A one-person air shower stands on a low base. This part covers the base and carries two side boxes and two door frames.

- Datum: middle of the top face, x across, y in the walking direction. The top lies 55 mm above the floor.
- The side boxes, each 225 x 1000 mm, stand 790 mm apart.
- Their floors have slots for 4.2 mm tapping screws at x ±425 and ±590, y ±230 and ±440. A box may shift 2.4 mm along x before it is screwed down.
- Keys pass through 20.4 mm holes in those floors, at x ±509.1, y ±340 and ±390, to floor anchors and levelling feet below.
- Runners and joists 53.5 mm high support the part and must be hidden. In the walkway they leave gaps of 120 mm.
- User: 1200 N, on a 0.8 mm tread that lies on this part.
- Indoors, wiped with 70% isopropanol.
- 400 a year.

The pan has to close the base, hold the boxes' screws and let keys through. I laser cut it from DC01 and fold it on a press brake, which needs no dedicated tool at 400 a year. White powder, 70 µm, protects it.

The sheet is 1.5 mm thick. A 4.2 mm tapping screw has a pitch of 1.4 mm, so it gets one full turn of thread; a 1 mm sheet would not give that. The 16 pilot holes are 3.3 mm.

Four rims fold down 55 mm. They stiffen the edges and hide the 53.5 mm steelwork. The plan is 1240 x 1000 mm, since 790 + 2 x 225 = 1240.

The eight key holes are 26.4 mm, which is 3 mm larger all round than those above. A box shifted by 2.4 mm therefore still leaves the way open.

The joists carry the user. A heel on the 120 mm gap between them is still to be tested.

The part in CadQuery (millimetres):

```python
"""Base pan."""

import cadquery as cq

WIDTH = 1240
DEPTH = 1000
ROOM_W = 790
BASE_H = 55
T_BASE = 1.5
T_FRAME = 1.2
T_WALL = 0.8
CORNER_GAP = 0.15  # between the flanges of a pan
X_ROOM = ROOM_W / 2
PILOT = 3.3
PORT_D = 20.4  # the key holes in the side boxes' floors
HEM = 4
X_LEDGE = X_ROOM + HEM
X_BAY, X_WALL = X_LEDGE + T_FRAME, WIDTH / 2 - T_FRAME - T_WALL  # the room inside the box
X_DECK = (X_BAY + X_WALL) / 2
FLOOR_SCREWS = [(x, y) for x in (425, 590) for y in (-440, -230, 230, 440)]
ANCHOR_Y = (-340, 340)
LEVEL_Y = (-390, 390)


def pair(pitch, at=(0, 0)):
    return [(at[0] + i * pitch / 2, at[1]) for i in (-1, 1)]


def bent(across, along, height, t):
    """A sheet with its face on z = 0 and a flange down at each end of x; the inside radius is one thickness."""
    base = cq.Workplane("XY", origin=(0, 0, -height))
    centered = (True, True, False)
    outside = base.box(across, along - 4 * t, height, centered=centered).edges("|Y and >Z").fillet(2 * t)
    inside = base.box(across - 2 * t, along - 4 * t, height - t, centered=centered).edges("|Y and >Z").fillet(t)
    flanges = (
        base.pushPoints(pair(across - t))
        .rect(t, along - 2 * (t + CORNER_GAP))
        .extrude(height - 2 * t)
    )
    return outside.cut(inside).union(flanges)


def pan(length, width, height, t):
    """A sheet with its face on z = 0 and four flanges down that meet corner to corner."""
    ends = bent(length, width, height, t)
    sides = bent(width, length, height, t).rotate((0, 0, 0), (0, 0, 1), 90)
    return ends.union(sides)


result = (
    pan(WIDTH, DEPTH, BASE_H, T_BASE)
    .faces(">Z")
    .workplane(origin=(0, 0, 0))
    .pushPoints([(side * x, y) for side in (-1, 1) for x, y in FLOOR_SCREWS])
    .hole(PILOT)
    .pushPoints([(side * X_DECK, y) for side in (-1, 1) for y in ANCHOR_Y + LEVEL_Y])
    .hole(PORT_D + 6)  # tools reach the floor anchors and the feet
)
```
